Please design the main lever of a hand potato press, 3,000 a year. Datum: the tail pin with the lever at rest, x to the rear, z up.

- Two links straddle the tail on a 12.4 mm spacer. An 11 mm round boss, welded through the tail, carries the pin.
- A short upright, a 22 x 12 mm flat-sided tube, is welded on the lever's back. It leans 34.5° forward, and its pin is at x 86, z 66, 30 mm above that back.
- The handle's cross tube, also 22 x 12 mm with its 22 mm side in the lever's plane, has its near face at x 238, z 171. The lever meets it rising at 60°.
- The lever works through a slot 14 mm wide, from x -21 to 103, in a trough whose underside lies 8 mm above the tail pin.

With 200 N at the handle the lever is bent hardest at the end of the stroke, where the links pull with 730 N on a line 101 mm from the upright's foot. All joints are welded shut for hygiene, the tail last, and the upright has no other outlet for hot gas.

The bending moment at the upright is 730 N x 0.101 m = 74 Nm, and the slot allows little more than 12 mm of thickness. So the depth has to do the work: a flat-sided 304 stainless tube, 22 mm deep, 12 mm thick, with a 2 mm wall. Its section modulus is about 472 mm³, which gives 157 MPa against a yield of 205. A solid bar would be stronger but much heavier in the hand.

Two bends in one plane join the given points: a nearly level tail under the trough, an arm at 34.5° square to the upright, and a neck at 60°. Both bends have a 66 mm radius, three times the depth, so that the wall doesn't buckle.

The tail runs 10 mm past the pin, which leaves metal round the 11 mm boss hole. The top end is coped to the cross tube for a close weld. A 3 mm hole under the upright lets its gas out through the open tail.

The part in CadQuery (millimetres):

```python
"""Lever, drawn in XY with the tail pin at the origin: y is up, and x runs to the rear along the tail, which slopes 1° down at rest.

PIN (the upright's) and TAIL_PIN are places in the whole press, as x and z.
"""

from math import cos, dist, radians, sin, sqrt
import cadquery as cq

ROD_Z = 128
PLATE_X = 158
PIN_OUT = 25
TUBE_W = 22
TUBE_H = 12
TUBE_R = 5
LEVER_WALL = 2
TAIL_X, TAIL_Z, TAIL_OVER = 97, 62, 10
TAIL, ARM, NECK, BEND_R = 61, 156, 97, 66  # lengths between the corners of the lever's centre line
TAIL_ANGLE, ARM_ANGLE, NECK_ANGLE = -1, 34.5, 60
COPE = 3
VENT, BOSS = 3, 11  # the vent lets the upright's welds breathe until the tail is capped; a welded boss seals the tail pin's hole
PIN = (PLATE_X + PIN_OUT, ROD_Z)
TAIL_PIN = (TAIL_X, TAIL_Z)
CRANK = (ROD_Z - TAIL_Z) * cos(radians(ARM_ANGLE)) - (PIN[0] - TAIL_X) * sin(radians(ARM_ANGLE)) + TAIL * sin(radians(ARM_ANGLE - TAIL_ANGLE))


def oval(wall=0):
    """The tube's outline; with a wall, its bore."""
    return cq.Sketch().rect(TUBE_W - 2 * wall, TUBE_H - 2 * wall).vertices().fillet(TUBE_R - wall).reset()


KNEE = cq.Location((TAIL, 0, 0), (0, 0, 1), ARM_ANGLE - TAIL_ANGLE)
NECK_START = KNEE * cq.Location((ARM, 0, 0), (0, 0, 1), NECK_ANGLE - ARM_ANGLE)
NECK_END = NECK_START * cq.Location((NECK, 0, 0))
CRANK_FOOT = KNEE * cq.Location((sqrt(dist(PIN, TAIL_PIN) ** 2 - (CRANK - TAIL * sin(radians(ARM_ANGLE - TAIL_ANGLE))) ** 2) - TAIL * cos(radians(ARM_ANGLE - TAIL_ANGLE)), TUBE_W / 2, 0))

path = cq.Wire.makePolygon([
    cq.Vector(-TAIL_OVER, 0, 0),
    cq.Vector(*KNEE.toTuple()[0]),
    cq.Vector(*NECK_START.toTuple()[0]),
    cq.Vector(*(NECK_END * cq.Location((COPE, 0, 0))).toTuple()[0]),
]).fillet(BEND_R)

lever = cq.Workplane("YZ", origin=(-TAIL_OVER, 0, 0)).placeSketch(oval()).sweep(path)
lever = lever.cut(cq.Workplane("YZ", origin=(-TAIL_OVER, 0, 0)).placeSketch(oval(LEVER_WALL)).sweep(path))

# coped to the handle's cross tube
bow = cq.Plane(NECK_END * cq.Location((TUBE_H / 2, 0, 0), (0, 0, 1), 90))
lever = lever.cut(cq.Workplane(bow).placeSketch(oval()).extrude(TUBE_H, both=True))

lever = lever.cut(cq.Workplane("XY").circle(BOSS / 2).extrude(TUBE_H, both=True))

# weld vent from the upright
foot = cq.Plane(CRANK_FOOT * cq.Location((0, 0, 0), (1, 0, 0), -90))
lever = lever.cut(cq.Workplane(foot).circle(VENT / 2).extrude(-TUBE_W / 2))

result = lever
```
